- Roofs the right wheel's well inside a floor robot and closes the bearings of the swinging wheel arm.
- Datum: x outboard from the centreline, y rearward from the body's centre, z from the floor. Sizes in mm.
- Chassis rim at z 35: x 103 to 147.7, y −66 to 40. Screw bosses at (98.5, −20), (116, −70.5), (126, 44.5).
- Arm pivot at y −47.5, z 35: journals 28 at the inner wall, 6 at the outer.
- Tyre: 63 across, x 107 to 125, centre y 3.4, z 31.5. Gear case: x 126 to 142, its top sloping from z 56.5 at y −30.5 to z 55.2 at y −12.8. This is the arm's highest position; it drops 30°, and both ends need a stop.
- Arm's horn: 9 wide, x 126 to 129, rises 37 from the pivot to its spring post and ends 4.5 beyond, leaning 14° forward; it swings rearward. The post, 4.4 across, stands out to x 134.8 and must pass through the roof as the cover is lowered.
- Spring from the horn: ends at y 35, x 132.8, z 70.9, pulling forward with 14 N.
- A switch, 12.8 × 6.5 × 5.8, must sense the drop.
- Shell above at z 79.5. 50,000 a year.

Both stops, the spring and the switch sit on this one moulding, so they keep their places to each other. ABS is enough, injection moulded with a core that rises through the bearing arches.

The 2 mm shell stays low, at z 59.2, and bulges only over the tyre, with 1.3 mm to spare. The rim's arches, of 28.3 and 6.2 mm bore, are the upper halves of the arm's bearings; the arm drops in before the cover is screwed on.

A short wall under the roof meets the gear case at the top of its travel. The horn passes through a slot whose rear edge stops it after 30°. Just before that, the horn presses the lever of the switch, which sits on two pins on the roof.

The cover's own post, at the spring's rear end, has a gusset on the pulled side up to 4.5 mm below the hook. Above it, 14 × 4.5 = 63 N mm gives about 7 MPa.

CAD program (build123d, mm):

```python
"""Right wheel cover. It is drawn as the left one and mirrored at the end, so outboard is -x in the result; y and z are the brief's."""

import math
from build123d import *

SIDES = (1, -1)  # left, right
DRAFT = 1
FINE_DRAFT = 0.5
BLEND = 1.2
PLAY = 0.3  # between mouldings
BIG_HOLE = 3.2
SMALL_PILOT = 1.7
SMALL_BOSS = 5.2
SWITCH_T = 5.8
SWITCH_PITCH = 6.5
LEVER_W = 3.2
LEVER_TIP, LEVER_PRESSED = 5.2, 6.1
SWITCH_SCREW = 9.3  # beside the switch, which its washer holds down on two pins
MODULE = 0.6
PINION_TEETH, WHEEL_TEETH = 12, 47
CENTRES = MODULE * (PINION_TEETH + WHEEL_TEETH) / 2
CASE_FLOOR = 1.8
CASE_DEEP = 14.2
CASE_R = 16.6
CASE_T = CASE_DEEP + CASE_FLOOR
TYRE_D = 63
PIVOT_Y, PIVOT_Z, ARM_X, ARM_L, ARM_SWING = -47.5, 35, 126, 51, 30  # drawn at ride height; the arm drops 25 mm
ARM_TILT = math.degrees(math.asin((TYRE_D / 2 - PIVOT_Z) / ARM_L))
ARM_ARCH = math.degrees(math.acos((ARM_L - CENTRES) / 2 / CENTRES))
SLEEVE_R = 14
TRUNNION_D = 6
HORN_R, HORN_LEAN, HORN_W, HORN_T, HOOK_D = 37, 14, 9, 3, 4.4
WELL_X0, WELL_X1, WELL_Y0, WELL_Y1, WELL_WALL, Z_HOOD = 103, 147.7, -66, 40, 2, 59.2
HOOD_SCREWS = [(98.5, -20), (116, -70.5), (126, 44.5)]
SPRING_X = 132.8
SPRING_Y = 35
EAR_T = 2.4


def lean(height, draft=DRAFT):
    return abs(height) * math.tan(math.radians(draft))


def polar(radius, angle, centre=(0, 0)):
    return centre[0] + radius * math.cos(math.radians(angle)), centre[1] + radius * math.sin(math.radians(angle))


def outline(corners, radius=0):
    with BuildSketch() as sketch:
        Polygon(*corners, align=None)
        if radius:
            fillet(sketch.vertices(), radius)
    return sketch.face()


def rect(x0, x1, y0, y1, radius=0):
    x0, x1 = sorted((x0, x1))
    return outline([(x0, y0), (x1, y0), (x1, y1), (x0, y1)], radius)


def belt(circles, grow=0):
    """The outline of a band drawn round circles (x, y, r), listed counter-clockwise."""
    circles = [((x, y), r + grow) for x, y, r in circles]
    pairs = list(zip(circles, circles[1:] + circles[:1]))
    ways = [math.degrees(math.atan2(b[1] - a[1], b[0] - a[0]) - math.acos((ra - rb) / math.dist(a, b))) for (a, ra), (b, rb) in pairs]
    with BuildSketch() as sketch:
        with BuildLine():
            for ((a, ra), (b, rb)), way, onward in zip(pairs, ways, ways[1:] + ways[:1]):
                Line(polar(ra, way, a), polar(rb, way, b))
                CenterArc(b, rb, way, (onward - way) % 360)
        make_face()
    return sketch.face()


def prism(face, z0, z1, draft=0):
    """The face drawn from z0 to z1; with draft it narrows toward z1, with negative draft it widens."""
    solid = Solid.extrude(Pos(0, 0, z0) * face, (0, 0, z1 - z0))
    if not draft:
        return solid
    walls = [f for f in solid.faces() if abs(f.normal_at().Z) < 0.5]
    return solid.draft(walls, Plane((0, 0, z0), z_dir=(0, 0, z1 - z0)), draft)


def block(x0, x1, y0, y1, z0, z1, draft=0):
    return prism(rect(x0, x1, y0, y1), z0, z1, draft)


def peg(d, z0, z1, at=(0, 0), draft=0):
    """A boss or a hole, d across at z0; with draft it narrows toward z1."""
    base = Plane((*at, z0), x_dir=(1, 0, 0), z_dir=(0, 0, z1 - z0))
    return Solid.make_cone(d / 2, d / 2 - lean(z1 - z0, draft), abs(z1 - z0), base) if draft else Solid.make_cylinder(d / 2, abs(z1 - z0), base)


def boss(d, tip, root, at):
    """A drafted boss that is d across at its tip."""
    return peg(d + 2 * lean(tip - root, FINE_DRAFT), root, tip, at, FINE_DRAFT)


def pilot(d, mouth, floor, at=(0, 0)):
    """A drafted hole that is d across where the screw grips."""
    return peg(d + 0.06, mouth, floor, at, FINE_DRAFT)


def rod(d, x0, x1, y, z):
    return Solid.make_cylinder(d / 2, abs(x1 - x0), Plane((min(x0, x1), y, z), x_dir=(0, 1, 0), z_dir=(1, 0, 0)))


def rounded_end(solid, radius, end=-1):
    """The solid with the edges of its top rounded, or with end 0 those of its bottom."""
    return solid.fillet(radius, solid.faces().sort_by(Axis.Z)[end].edges())


def corner_edges(solid, inside=True, longer=0):
    """The edges in which the solid's faces meet at an inside corner, or else at an outside one."""
    meeting, found = {}, ShapeList()
    for face in solid.faces():
        for edge in face.edges().filter_by(lambda edge: edge.length > longer):
            meeting.setdefault(edge, []).append(face)
    for edge, faces in meeting.items():
        at = edge.position_at(0.5)
        a, b = faces[0].normal_at(at), faces[-1].normal_at(at)
        if a.get_angle(b) > 30 and solid.is_inside(at + (a - b) * 0.02) == inside:
            found.append(edge)
    return found


ARM_AXES = [(0, 0), polar(CENTRES, ARM_TILT + ARM_ARCH), polar(CENTRES, ARM_TILT, polar(CENTRES, ARM_TILT + ARM_ARCH)), polar(ARM_L, ARM_TILT)]
HORN_TIP = polar(HORN_R, 90 + HORN_LEAN)
WHEEL_Y = PIVOT_Y + ARM_AXES[3][0]
Z_SPRING = PIVOT_Z + HORN_TIP[1]


def horn_edge(z):
    """Where the rear edge of the dropped arm's horn crosses the height z."""
    tilt = math.radians(ARM_SWING - HORN_LEAN)
    return PIVOT_Y + (z - PIVOT_Z) * math.tan(tilt) + HORN_W / 2 / math.cos(tilt)


DROP_X, DROP_Y = ARM_X + HORN_T / 2 + LEVER_TIP, horn_edge(Z_HOOD + (SWITCH_T + LEVER_W) / 2) + LEVER_PRESSED


def switch_pins(x, y, z):
    return [peg(1.85, z - 1, z + SWITCH_T - 0.6, (x + way * SWITCH_PITCH / 2, y)) for way in SIDES]


def pivot_seats(side):
    return [rod(2 * SLEEVE_R + PLAY, side * (WELL_X0 - 2), side * (WELL_X0 + 4), PIVOT_Y, PIVOT_Z), rod(TRUNNION_D + 0.2, side * (WELL_X1 - 4), side * (WELL_X1 + 4), PIVOT_Y, PIVOT_Z)]


def hood(inset):
    """The wheel cover's outer body, or the room so far inside it."""
    low = PIVOT_Z - bool(inset)
    plan = rect(WELL_X0 + inset, WELL_X1 - inset, WELL_Y0 + inset, WELL_Y1 - inset, WELL_WALL + 1.6 - inset)
    radius = WELL_WALL + 1 - inset
    with BuildPart() as body:
        add(rounded_end(prism(plan, low, Z_HOOD - inset, FINE_DRAFT), radius))
        bulge = (rod(TYRE_D + 6.6 - 2 * inset, WELL_X0, ARM_X + 5, WHEEL_Y, TYRE_D / 2) & block(WELL_X0 + 0.6 + inset, ARM_X + 2.3 - inset, WELL_Y0, WELL_Y1, Z_HOOD - 9, 70, DRAFT)).solid()
        add(bulge.fillet(radius, bulge.edges().filter_by(GeomType.LINE, reverse=True)))
    return body.part


def make_left_wheel_cover():
    """The left cover, with +x outboard; the right one is its mirror image. It closes the arm's bearings and carries its two stops, its spring and its drop switch."""
    stop_y, stop_z = PIVOT_Y + ARM_AXES[2][0], PIVOT_Z + ARM_AXES[2][1] + CASE_R + 0.05
    post, keeper = (SPRING_X, SPRING_Y), (DROP_X + SWITCH_SCREW, DROP_Y)
    with BuildPart() as cover:
        add(hood(0))
        fillet(corner_edges(cover.part).sort_by(Axis.X)[-1], BLEND)
        for x, y in HOOD_SCREWS:
            root = min(max(x, WELL_X0 + 3), WELL_X1), min(max(y, WELL_Y0 + 3), WELL_Y1 - 3)
            add(prism(belt([(x, y, 3.8), (*root, 4.2)]), PIVOT_Z, PIVOT_Z + EAR_T))
        add(block(WELL_X1 - 1, WELL_X1 + 1.8, PIVOT_Y - 5.5, PIVOT_Y + 5.5, PIVOT_Z, PIVOT_Z + 6, DRAFT))
        add(hood(WELL_WALL), mode=Mode.SUBTRACT)
        add([block(ARM_X + 0.2, ARM_X + CASE_T, stop_y, stop_y + 2.4, stop_z, Z_HOOD - 1), boss(HOOK_D, Z_SPRING + 2, Z_HOOD - 1, post), *switch_pins(DROP_X, DROP_Y, Z_HOOD), boss(SMALL_BOSS, Z_HOOD + SWITCH_T, Z_HOOD - 1, keeper)])
        add(block(post[0] - 0.8, post[0] + 0.8, post[1] - 9, post[1] - 1.5, Z_HOOD - 1, Z_SPRING - 4.5, FINE_DRAFT))
        slot = [(ARM_X - 0.5, -62.5), (SPRING_X + 2.6, -62.5), (SPRING_X + 2.6, -52.5), (ARM_X + HORN_T + 0.5, -52.5), (ARM_X + HORN_T + 0.5, horn_edge(Z_HOOD)), (ARM_X - 0.5, horn_edge(Z_HOOD))]
        holes = [prism(outline(slot), Z_HOOD - WELL_WALL - 0.5, Z_HOOD + 0.5), pilot(SMALL_PILOT, Z_SPRING + 2, Z_HOOD, post), pilot(SMALL_PILOT, Z_HOOD + SWITCH_T, Z_HOOD - 0.7, keeper)]
        add([*holes, *pivot_seats(1), *[peg(BIG_HOLE, PIVOT_Z, PIVOT_Z + EAR_T, at) for at in HOOD_SCREWS]], mode=Mode.SUBTRACT)
    return cover.part


piece = make_left_wheel_cover()
plane = Plane.YZ

with BuildPart() as other:
    add(piece)
    mirror(about=plane, mode=Mode.REPLACE)

result = other.part
```
